Each cart has two bag openings to cover, so 6,000 covers are needed a year; one hand must open them, they must stay open unaided, and each carries an A4 sheet holder inside. The hinge axis is the datum: the rim to be covered lies 17 mm below it, its opening is 466 mm wide and runs from 29 to 353 mm in front, and a finger well 180 mm wide runs from 387 to 432 mm. Lugs 24 mm wide and rounded to 10 mm about the axis stand at x = ±236.5 with 6.3 mm holes for M6 screws, and the rim continues 25 mm behind the axis; the holder turns on 4 mm pins 26 mm in front and 19 mm above, spanning x = ±160.5, and shuts with two 4.5 mm wide teeth at x = ±96, 251 mm in front and 5 mm below.

The cover is a 3 mm polypropylene shell, 504 mm wide and, without its tab, 393 mm long, whose turned-down edge rests on the rim round the opening. The centre rises to 33 mm above the axis, which makes room for the sheet holder.

To stay open without a stay or spring, it must lean past upright. Its heel reaches 13.4 mm behind the axis and meets the rim at 99°. The centre of mass, about 180 mm in front of the axis and 13 mm above it when shut, then lies some 180 x sin 9° + 13 x cos 9° = 41 mm behind it. The heel is close to the hinge, so an open cover isn't for leaning on.

A 124 mm wide tab reaches 398 mm out, 11 mm over the finger well, and leaves 34 mm for the fingers. Notches 25.2 mm wide clear the lugs.

Inside are two eyes with 4.3 mm holes for the pins, and two springy tongues, 16 mm wide, that catch the teeth. Lifters in the mould form these, so the top stays unbroken.

The part in FreeCAD (millimetres):

```python
"""Lid."""

import FreeCAD as App
import Part
from FreeCAD import Vector
from math import copysign, cos, degrees, radians, sin, tan

WALL = 3
RIB = 2
DRAFT = 0.5
LID_UP = 17
LID_OPEN = 99
LID_W = 504
LID_FRONT_W = 492
LID_L = 368
HEEL_R = 10
LID_TOP, LID_FRONT, RAISE_TOP, RAISE_FRONT, HUMP_TOP = 13, 5, 33, 12, 23
RAISE_W, KNEE, NOSE_W, NOSE_L, HUMP_W, HUMP_FADE, LIFT_W, LIFT_L = 350, 262, 176, 380, 60, 150, 124, 18
HEEL = HEEL_R + (LID_UP - HEEL_R + (RAISE_TOP - HEEL_R) * cos(radians(LID_OPEN))) / sin(radians(LID_OPEN))  # meets the rim when open
LUG_X = 236.5
LUG_W = 24
LID_HOLE = 6.3
SHEET_W = 312
SHEET_L = 230
SHEET_Y = -26
SHEET_Z = 19
SHEET_TILT = 5
SHEET_BACK = 4
SHEET_FACE = -4
SHEET_RIM = 8
SHEET_PIN = 4
EAR_L = 36
CLIP_X = 96
CLIP_W = 16
CLIP_EYE = (8, 5.4, 1)
EYE_X = SHEET_W / 2 + 2.5
SIDES = (-1, 1)


def rect(w, l, r=0):
    return both_sides([(w / 2, -l / 2, r), (w / 2, l / 2, r)])


def rod(d, width):
    """A cylinder along x, centred on x = 0."""
    return Part.makeCylinder(d / 2, width, Vector(-width / 2, 0, 0), Vector(1, 0, 0))


def outline(corners, inset=0, z=0):
    """The edges of a polygon through (x, y) or (x, y, corner radius), counter-clockwise."""
    points = [Vector(c[0], c[1], z) for c in corners]
    bends = []
    for i, corner in enumerate(corners):
        before = (points[i] - points[i - 1]).normalize()
        after = (points[(i + 1) % len(points)] - points[i]).normalize()
        in_before = Vector(-before.y, before.x, 0)
        in_after = Vector(-after.y, after.x, 0)
        tip = points[i] + (in_before + in_after) * (inset / (1 + in_before.dot(in_after)))
        if len(corner) == 3 and corner[2]:
            r = corner[2] - inset
            reach = r * tan(before.getAngle(after) / 2)
            start = tip - before * reach
            centre = start + in_before * r
            middle = centre + (tip - centre).normalize() * r
            bends.append([start, middle, tip + after * reach])
        else:
            bends.append([tip])
    edges = []
    for bend, following in zip(bends, bends[1:] + bends[:1]):
        if len(bend) == 3:
            edges.append(Part.Arc(*bend).toShape())
        edges.append(Part.LineSegment(bend[-1], following[0]).toShape())
    return edges


def both_sides(half):
    return half + [(-c[0], *c[1:]) for c in reversed(half)]


def pad(corners, z0, z1, at=((0, 0),), draft=DRAFT, inset=0):
    """Extrudes an outline from z0 to z1, narrowing by the draft, at each place."""
    start = outline(corners, inset, z0)
    end = outline(corners, inset + abs(z1 - z0) * tan(radians(draft)), z1)
    faces = [Part.Face(Part.Wire(start)), Part.Face(Part.Wire(end))]
    for a, b in zip(start, end):
        a0, a1 = [v.Point for v in a.Vertexes]
        b0, b1 = [v.Point for v in b.Vertexes]
        if isinstance(a.Curve, Part.Circle):
            angle = degrees(a.LastParameter - a.FirstParameter)
            faces.append(Part.makeLine(a0, b0).revolve(a.Curve.Center, Vector(0, 0, 1), angle))
        else:
            faces.append(Part.Face(Part.makePolygon([a0, a1, b1, b0, a0])))
    solid = Part.makeSolid(Part.Shell(faces))
    if len(at) == 1:
        return solid.translated(Vector(*at[0], 0))
    return Part.makeCompound([solid.translated(Vector(x, y, 0)) for x, y in at])


def across(corners, width, inset=0):
    """Extrudes a side view (y, z) about x = 0."""
    face = Part.Face(Part.Wire(outline(corners, inset)))
    face.Placement = App.Placement(Vector(-width / 2, 0, 0), App.Rotation(Vector(1, 1, 1), 120))
    return face.extrude(Vector(width, 0, 0))


def lid_form(t):
    """The shut lid as a solid, t inside its outer faces; the pivot is the x axis."""
    low, behind = -LID_UP - 5, 2 * HEEL + 10
    plan = both_sides([(LID_FRONT_W / 2, -LID_L, 20), (LID_W / 2, -40), (LID_W / 2, behind)])
    raised = both_sides([(NOSE_W / 2, -NOSE_L, 14), (RAISE_W / 2 - 3, -KNEE, 40), (RAISE_W / 2 + 7, behind)])
    hump = both_sides([(HUMP_W / 2, 8 - NOSE_L, 26), (HUMP_W + 4, -HUMP_FADE)])
    top = [(behind + 5, low), (behind + 5, LID_TOP + 1), (-NOSE_L, LID_FRONT), (-NOSE_L, low)]
    side = [(HEEL + 0.45, low), (HEEL - 0.1, RAISE_TOP + 0.5, HEEL_R), (-NOSE_L - 20, RAISE_FRONT - 1), (-NOSE_L - 20, low)]
    form = pad(plan, -LID_UP, RAISE_TOP, inset=t).common(across(top, 2 * LID_W, t))
    # Round the top face all along but at the back
    roof = max(form.Faces, key=lambda f: f.CenterOfMass.z)
    rim = sorted(roof.Edges, key=lambda e: e.CenterOfMass.y)[:-1]
    form = form.makeFillet(6 - t, rim)
    form = form.fuse(pad(raised, -LID_UP, RAISE_TOP + 2, draft=10, inset=t))
    form = form.common(across(side, 2 * LID_W, t))
    return form.fuse(pad(hump, LID_FRONT + 2 - t, HUMP_TOP - t, draft=30, inset=t / 2))


LID_NOTCHES = [(s * LUG_X, 2) for s in SIDES]
LID_EASE = [(0, -LID_UP), (HEEL + 6, -LID_UP - 1), (HEEL + 6, -9), (HEEL - 1, -9)]
RIM_NOTCHES = [(s * LID_W / 2, -24) for s in SIDES]
HOLDER = App.Placement(Vector(0, SHEET_Y, SHEET_Z), App.Rotation(Vector(1, 0, 0), SHEET_TILT))
SHEET_FRONT = SHEET_BACK - SHEET_L
_, CLIP_Y, CLIP_Z = HOLDER.multVec(Vector(0, SHEET_FRONT, SHEET_FACE))
RESTS = [
    HOLDER.multVec(Vector(s * x, y, SHEET_RIM + 0.3))
    for s in SIDES
    for x, y in [(CLIP_X + CLIP_W, SHEET_FRONT), (SHEET_W / 2 - 1, -EAR_L - 4)]
]
CLIP_EYES = [Vector(s * CLIP_X, CLIP_Y, CLIP_Z + CLIP_EYE[1] / 2 - 0.4) for s in SIDES]

room = lid_form(WALL)
room = room.cut(pad(rect(WALL, 44), LID_TOP, 3 - LID_UP, [(s * (LUG_X - LUG_W / 2 - 2.2), -6) for s in SIDES]))
# The sheet holder's eyes, its springy catches with their finger tails, its rests, and a ledge for the sheet
eye = both_sides([(6.5, RAISE_TOP - SHEET_Z), (6, -6, 5)])[::-1]
clip = [(-1.2, 25), (-3.4, 25), (-2.8, -8), (-1.9, -8), (-1.45, -4)]
for s in SIDES:
    room = room.cut(across(eye, WALL).translated(Vector(s * EYE_X, SHEET_Y, SHEET_Z)))
    room = room.fuse(rod(SHEET_PIN + 0.3, WALL).translated(Vector(s * EYE_X, SHEET_Y, SHEET_Z)))
    room = room.cut(across(clip, CLIP_W).translated(Vector(s * CLIP_X, CLIP_Y, CLIP_Z)))
for place in CLIP_EYES:
    face = Part.Face(Part.Wire(outline(rect(*CLIP_EYE))))
    face.Placement = App.Placement(place, App.Rotation(Vector(1, 0, 0), 90))
    room = room.fuse(face.extrude(Vector(0, -4, 0)))
for x, y, z in RESTS:
    rest = pad(rect(7, RIB), RAISE_TOP, z)
    room = room.cut(rest.rotated(Vector(0, 0, 0), Vector(0, 0, 1), copysign(45, x)).translated(Vector(x, y, 0)))
room = room.cut(pad(rect(SHEET_W - 12, RIB), RAISE_TOP, SHEET_Z + 5, [(0, SHEET_Y + SHEET_BACK + 2)]))

lid = lid_form(0)
lid = lid.fuse(pad(rect(4, 27, 1), -LID_UP, LID_TOP - 5, [(s * LID_W / 2, -1) for s in SIDES]))
lid = lid.cut(room)
lid = lid.fuse(pad(rect(LIFT_W, LIFT_L + 2, 2), -LID_UP, -LID_UP + 6, [(0, 1 - NOSE_L - LIFT_L / 2)]))
lid = lid.cut(pad(rect(LIFT_W - 2 * WALL, LIFT_L - WALL, 1), -LID_UP + 6, -LID_UP + WALL, [(0, -NOSE_L - (LIFT_L - WALL) / 2)]))
lid = lid.cut(pad(rect(LUG_W + 1.2, 40), -LID_UP, LID_TOP + 1, LID_NOTCHES))
lid = lid.cut(pad(rect(10, 10), -LID_UP, 6 - LID_UP, RIM_NOTCHES, 3))
lid = lid.cut(across(LID_EASE, 2 * LID_W))
for x, _ in LID_NOTCHES:
    lid = lid.cut(rod(LID_HOLE, 2 * LUG_W).translated(Vector(x, 0, 0)))

result = lid.removeSplitter()
Part.show(result)
```
